The front half of a 2.9 kg cleaning robot needs an outer skin that feels furniture at 0.3 m/s, moving 4 mm back and 1.5 mm to either side over a body wall of radius 152 mm centred 5 mm behind the robot's centre. From that centre at floor level (x rearward, z up), two 5.6 mm springs push it forward at x -154.5, y ±22, z 27.5; switch plungers face their own corners at 45°, tips at x -136.4, y ±54.9, z 27.2, in notches of the body wall from y 42.5 to 61.5 on each side and from z 24 up; and the body's ledge passes under it at z 74.6, round a raised roof of radius 141.5 mm and out to an edge of radius 150.4 mm about the wall's centre. A retaining strip joins it from below at z 19.7, at six points on radius 155 mm, 12°, 42° and 78° each side of the nose, trapping the body's lugs; a rubber strip's 1.3 mm tongue enters at z 23.3, and an infrared window spans 56° each side from z 32 to 58.5; 50,000 a year.

The skin must take knocks of 0.5 x 2.9 x 0.3² = 0.13 J, so I mould it in ABS with a wall of about 2.2 mm, which thins to 1.6 mm at the step under the top band.

- The top turns inward from radius 154 to 146 mm. This lip stiffens the long arc, covers the gap over the body except near the nose and is drawn 0.3 mm above the ledge. Nothing else carries the bumper's weight, so the lip settles on the ledge and slides there. Within 29° of the nose it stops short of the ledge's edge, by up to 146 - (150.4 - 5) = 0.6 mm. Once the lip has settled, the two edges are level there and could butt in a knock, so the lip's lower inner edge must get a 0.5 mm chamfer to ride over.
- The window is one opening with 3 mm corners. A slide from behind forms it, together with the wall over the bosses and spring seats.
- Six bosses of 5.2 mm take thread-forming screws from below. The rear two have a squared corner that gives the body's lugs a flat to meet.
- Each spring sits between two ribs 6 mm apart, so it can't walk sideways.
- Strikers 1.6 mm thick stand square to the plungers, 0.5 mm off, so the switches rest free.
- Most of the lower edge is cut back 1.3 mm for the rubber tongue.

CAD program (CadQuery, mm):

```python
"""Bumper."""

import math
import cadquery as cq

WALL = 2.2
DRAFT = 0.6
SMALL_PILOT = 1.7
SIDES = (-1, 1)  # left, right
BODY_R = 160
CREASE = 62
BUMPER_SEAM = 23.3
BUMPER_TOP = 77
BUMPER_END = 13.7
BUMPER_STEP_R, BUMPER_BAND_R, BUMPER_TOP_R, BUMPER_LIP_R = 159, 158, 154, 146
BUMPER_BOSS_R, BUMPER_BOSS_D, BUMPER_BOSS_ANGLES = 155, 5, (12, 42, 78)
RETAINER_TOP = 19.7
RUBBER_TONGUE = 24.6
RUBBER_TOP = 30.5
RUBBER_END = 8
WINDOW_Y, WINDOW_LOW, WINDOW_TOP, WINDOW_CORNER = 132.5, 32, 58.5, 3
BUMPER_SPRING_Y = 22
BUMPER_SPRING_X = (-154.5, -138)
BUMPER_SWITCH, BUMPER_SWITCH_TURN, STRIKER_GAP = (-130, 48.5, 25), 45, 0.5  # each switch faces its own corner
PLUNGER_TIP = 9


def both(points):
    """Points of the right side, and their like on the left."""
    return [(x, side * y) for side in SIDES for x, y in points]


BUMPER_BOSSES = both(
    [
        (-BUMPER_BOSS_R * math.cos(math.radians(angle)), BUMPER_BOSS_R * math.sin(math.radians(angle)))
        for angle in BUMPER_BOSS_ANGLES
    ]
)


def bumper_side(end=BUMPER_END):
    """The bumper seen from the side: its ends lean forward above the crease."""
    return (
        cq.Workplane("XZ")
        .polyline([(-200, 0), (end + 0.4, 0), (end - 0.3, CREASE), (end - 1.8, BUMPER_TOP + 1), (-200, BUMPER_TOP + 1)])
        .close()
        .extrude(200, both=True)
    )


def window_prism():
    return (
        cq.Workplane("YZ", origin=(-80, 0, 0))
        .moveTo(0, (WINDOW_LOW + WINDOW_TOP) / 2)
        .rect(2 * (WINDOW_Y - WINDOW_CORNER), WINDOW_TOP - WINDOW_LOW - 2 * WINDOW_CORNER)
        .offset2D(WINDOW_CORNER)
        .extrude(-90, taper=0.55)
    )


def make_inside():
    """Ribs of the screw bosses, spring seats and the strikers of the switches."""
    depth = RUBBER_TONGUE + 0.1 - RUBBER_TOP
    top = cq.Workplane("XY", origin=(0, 0, RUBBER_TOP))

    seat, y = BUMPER_SPRING_X[0], BUMPER_SPRING_Y
    inside = (
        top.moveTo((seat - 170) / 2, y)
        .rect(seat + 170, 8.4)
        .extrude(depth, taper=DRAFT)
        .pushPoints([((seat + 2 - 170) / 2, y - 3.6), ((seat + 2 - 170) / 2, y + 3.6)])
        .rect(seat + 2 + 170, 1.2)
        .extrude(depth, taper=DRAFT)
    )

    for angle in BUMPER_BOSS_ANGLES:
        rib = (
            cq.Workplane("XY", origin=(0, 0, RUBBER_TOP))
            .transformed(rotate=(0, 0, 180 - angle))
            .moveTo(BUMPER_BOSS_R + 2, 0)
            .rect(4, 2.4)
            .extrude(depth, taper=DRAFT)
        )
        inside = inside.union(rib)

    face = PLUNGER_TIP + STRIKER_GAP
    striker = (
        cq.Workplane("XY", origin=(*BUMPER_SWITCH[:2], RUBBER_TOP))
        .transformed(rotate=(0, 0, 180 - BUMPER_SWITCH_TURN))
        .moveTo(face + 0.8, 1.3)
        .rect(1.6, 6.6)
        .extrude(depth, taper=DRAFT)
        .moveTo(face + 10.5, 1.1)
        .rect(19, 1.8)
        .extrude(depth, taper=DRAFT)
    )
    inside = inside.union(striker)

    # the outer ends stop within the wall
    inside = inside.intersect(cq.Workplane("XY").circle(BODY_R - 1.2).extrude(BUMPER_TOP))
    return inside.union(inside.mirror("XZ"))


def make_bosses():
    depth = RETAINER_TOP - RUBBER_TOP
    (x, y), r = BUMPER_BOSSES[-1], BUMPER_BOSS_D / 2 + 0.08  # the rear bosses have a flat for the chassis' lugs
    corner = 0.3
    bosses = (
        cq.Workplane("XY", origin=(0, 0, RUBBER_TOP))
        .pushPoints(BUMPER_BOSSES)
        .circle(r)
        .extrude(depth, taper=DRAFT)
    )
    flats = (
        cq.Workplane("XY", origin=(0, 0, RUBBER_TOP))
        .pushPoints(both([(x - r / 2, y - r / 2)]))
        .rect(r - 2 * corner, r - 2 * corner)
        .offset2D(corner)
        .extrude(depth, taper=DRAFT)
    )
    return bosses.union(flats)


def make_bumper():
    under = BUMPER_TOP - 2.1
    shell = (
        cq.Workplane("XZ")
        .polyline(
            [
                (BODY_R, BUMPER_SEAM),
                (BUMPER_STEP_R, CREASE - 1),
                (BUMPER_STEP_R - 0.3, CREASE - 0.2),
                (BUMPER_BAND_R, CREASE),
                (BUMPER_TOP_R, BUMPER_TOP),
                (BUMPER_LIP_R, BUMPER_TOP),
                (BUMPER_LIP_R, under),
                (BUMPER_TOP_R - 1.6, under),
                (BUMPER_BAND_R - WALL + 0.2, CREASE - 0.6),
                (BUMPER_STEP_R - WALL, CREASE - 1),
                (BODY_R - WALL, BUMPER_SEAM),
            ]
        )
        .close()
        .revolve(360, (0, 0), (0, 1))
    )
    tongue = (
        cq.Workplane("XY", origin=(0, 0, BUMPER_SEAM))
        .moveTo((RUBBER_END - 200) / 2, 0)
        .rect(RUBBER_END + 200, 400)
        .extrude(RUBBER_TONGUE - BUMPER_SEAM)
    )
    # cored holes for thread-forming screws, from their mouths
    pilots = (
        cq.Workplane("XY", origin=(0, 0, RETAINER_TOP))
        .pushPoints(BUMPER_BOSSES)
        .circle((SMALL_PILOT + 0.1) / 2)
        .extrude(RUBBER_TOP - 1.5 - RETAINER_TOP, taper=DRAFT)
    )
    return (
        shell.intersect(bumper_side())
        .cut(tongue)
        .cut(window_prism())
        .union(make_inside())
        .union(make_bosses())
        .cut(pilots)
    )


result = make_bumper()
```
